On each side of a prosthetic ankle, a screw head lies at the bottom of a round well in the plastic cover, and this part closes the well against dirt and makes the surface smooth under trousers. The well is 12 mm wide at its flat floor, widens very slightly outward and is about 3.6 mm deep at its axis; the cover's surface there falls toward the rear at 14°. It has to hold by itself through rain and walking, yet come out with a pick at service. Two go into each device, so 1,200 a year.

EPDM grips by its own elasticity and stands the weather, so the plug needs neither adhesive nor a snap.

It is 12.4 mm in diameter in a 12 mm well. The 0.4 mm of squeeze holds it in, and a pick can still lever it out.

The outer face is cut at 14° to match the cover and is 3.8 mm high at the axis before it is fitted. Rubber keeps its volume, so the squeeze raises that to about 4.05 mm, and the face stands about 0.45 mm proud of the surface there. Unsqueezed, the height runs from 2.3 mm at the rear to 5.3 mm in front. A 0.7 mm radius round the face keeps the rim from catching on cloth, but the surface is not yet smooth, as it has to be. The plug must be made 0.4 mm lower: 3.4 mm at the axis grows to about 3.6 mm when squeezed, which is the well's depth.

The same plug serves both sides, turned so that its high edge points forward. Nothing keys it, so the fitter sets that by eye.

CAD program (CadQuery, mm):

```python
"""Side plug."""

import cadquery as cq

SIDE_PLUG_D, SIDE_PLUG_FLOOR, SIDE_PLUG_TOP, SIDE_PLUG_TILT = 12, 27.6, 31.4, 14
d = SIDE_PLUG_D + 0.4
top = SIDE_PLUG_TOP - SIDE_PLUG_FLOOR
tilt = SIDE_PLUG_TILT

above = (
    cq.Workplane("XY", origin=(0, 0, top))
    .transformed(rotate=(tilt, 0, 0))
    .rect(40, 40)
    .extrude(40)
)
plug = cq.Workplane("XY").circle(d / 2).extrude(20).cut(above)
plug = plug.faces(">Z").edges().fillet(0.7)

result = plug
```
